This disc parts a liquid ring vacuum pump's impeller from its cover, and times gas into and out of the cells. Positions (across, up) are in mm from the shaft; minus is the inlet side.
- Cover recess: 184 H7, centred at (0, 11). The casing's end, 172 to 184, bears on the other face.
- Impeller: 146 across, hub 64, running 0.2 away. Its cells rise on the inlet side, growing until the top, and shrink on the other.
- Behind the disc: inlet room on the minus side, outlet room on the plus side and, below −49, on both sides, fresh water from (0, 0) to (0, 48).
- M6 countersunk screws into the cover at (0, 80) and (−8, −46).
- Outlet valve: M5 screws at (70, −7.5) and (70, 12.5).
- Air tube, 12.04 in diameter, pressed in at (27, 29).
- Pass 0.4 m³/h of water at 0.9 bar, part of it to the hub. Let grit out at the bottom.
- Up to 1 bar across the disc. 3,000 a year.

The disc must stay flat beside a 0.2 mm gap. In grey iron 10 mm thick, a full bar bends it about 0.04 mm; at 6 mm it would be 0.17. It is sand cast with its window, turned and drilled, and its faces are ground. Nickel plating stops the running face rusting to the impeller.

The inlet window runs from 145° to 28° from the top. Its outer edge widens from radius 47 to 67 as the cells' gas space grows, and its inner edge, at 34, stays just outside the hub.

On the outlet side a slit 10 mm wide lets out fully compressed gas near the bottom. Four 9 mm holes above it, under the valve, release gas earlier when the vacuum is light.

Orifices of 3.5 mm to the cells and 2 mm to the hub pass the water. Bleed air has 3 mm, and grit leaves by 2 mm at the bottom. The M6 heads sit 0.5 mm below the running face.

The part in FreeCAD (millimetres):

```python
"""Port plate. Times the cells; the origin is on the cover's side."""

import math
import FreeCAD as App
import Part
from FreeCAD import Vector

PLATE_PLAY = 0.1                                                  # in the cover's recess
LEAD_IN = 0.5
CLEAR = {4: 4.5, 5: 5.5, 6: 6.6, 8: 9, 10: 11}
COUNTERSINK = 13.44
DRILL_POINT = math.tan(math.radians(20)) / 2                      # of a 140 degree drill, in diameters
ECCENTRIC = 11
BLEED_AT = (27, 29)
PLATE_D = 184
PLATE_T = 10
PLATE_SCREWS = ((0, 80), (-8, -46))
PLATE_SCREW_SINK = 0.5
WINDOW_IN, WINDOW_OUT = 34, ((145, 47), (85, 60), (28, 67))       # inlet window: inner radius; angle and radius of its outer edge
VALVE_HOLES, VALVE_HOLE_D = ((-80, 41), (-76, 53), (-101, 41), (-94, 53)), 9
SLIT_R, SLIT_W, SLIT_FROM, SLIT_TO = 39, 10, -126, -152
ORIFICES = (((0, 39), 3.5), ((0, 0), 2), (BLEED_AT, 3), ((0, -73), 2))   # water to the cells and to the hub, bleed air, dirt drain
FLAP_Z = 2.5
VALVE_SCREW_Y = 70
VALVE_SCREWS_APART = 20
TUBE_D = 12
TUBE_SEAT = 6
TUBE_DRILL = 11.8
AFT = Vector(1, 0, 0)


def polar(angle, r, side=0):
    """y and z of a place r from the axis, and side across that radius."""
    a = math.radians(angle)
    return -r * math.sin(a) + side * math.cos(a), r * math.cos(a) + side * math.sin(a)


def line(*places):
    """A straight edge between two places (y, z)."""
    return Part.makeLine(*[Vector(0, *p) for p in places])


def arc(*places):
    """An arc through three places (y, z)."""
    return Part.Arc(*[Vector(0, *p) for p in places]).toShape()


def bore(at, d, depth, point=False):
    """A hole from a face, flat-bottomed or ending in the drill's point."""
    hole = Part.makeCylinder(d / 2, depth, Vector(0, *at), AFT)
    if point:
        hole = hole.fuse(Part.makeCone(d / 2, 0, DRILL_POINT * d, Vector(depth, *at), AFT))
    return hole


def ports():
    """The inlet window, which widens as the cells grow, and the last outlet, a slit."""
    first, middle, last = WINDOW_OUT
    window = Part.Face(Part.Wire([
        arc(*[polar(*p) for p in WINDOW_OUT]),
        line(polar(*last), polar(last[0], WINDOW_IN)),
        arc(*[polar(p[0], WINDOW_IN) for p in (last, middle, first)]),
        line(polar(first[0], WINDOW_IN), polar(*first)),
    ])).extrude(AFT * PLATE_T)
    window = window.makeFillet(4.5, [e for e in window.Edges if e.BoundBox.XLength > PLATE_T / 2])

    r_in, r_out = SLIT_R - SLIT_W / 2, SLIT_R + SLIT_W / 2
    mid = (SLIT_FROM + SLIT_TO) / 2
    slit = Part.Face(Part.Wire([
        arc(*[polar(a, r_out) for a in (SLIT_FROM, mid, SLIT_TO)]),
        arc(polar(SLIT_TO, r_out), polar(SLIT_TO, SLIT_R, SLIT_W / 2), polar(SLIT_TO, r_in)),
        arc(*[polar(a, r_in) for a in (SLIT_TO, mid, SLIT_FROM)]),
        arc(polar(SLIT_FROM, r_in), polar(SLIT_FROM, SLIT_R, -SLIT_W / 2), polar(SLIT_FROM, r_out)),
    ])).extrude(AFT * PLATE_T)
    return [window, slit]


VALVE_SCREWS = [(VALVE_SCREW_Y, FLAP_Z + s * VALVE_SCREWS_APART / 2) for s in (-1, 1)]

sink = COUNTERSINK / 2 + PLATE_SCREW_SINK
plate = Part.makeCylinder((PLATE_D - PLATE_PLAY) / 2, PLATE_T, Vector(0, 0, ECCENTRIC), AFT)
plate = plate.makeChamfer(LEAD_IN, [e for e in plate.Edges if isinstance(e.Curve, Part.Circle)])

cuts = ports()
for hole in VALVE_HOLES:
    cuts.append(bore(polar(*hole), VALVE_HOLE_D, PLATE_T))
for at, d in ORIFICES:
    cuts.append(bore(at, d, PLATE_T))
cuts.append(Part.makeCone(TUBE_D / 2 + LEAD_IN, TUBE_D / 2, LEAD_IN, Vector(0, *BLEED_AT), AFT))
cuts.append(bore(BLEED_AT, TUBE_D, TUBE_SEAT))
cuts.append(bore(BLEED_AT, TUBE_DRILL, TUBE_SEAT + 0.6, point=True))
for at in VALVE_SCREWS:
    cuts.append(bore(at, 5, PLATE_T))
for at in PLATE_SCREWS:
    depth = sink - CLEAR[6] / 2
    cuts.append(bore(at, CLEAR[6], PLATE_T))
    cuts.append(Part.makeCone(CLEAR[6] / 2, sink, depth, Vector(PLATE_T - depth, *at), AFT))
for cut in cuts:
    plate = plate.cut(cut)

result = plate
Part.show(result)
```
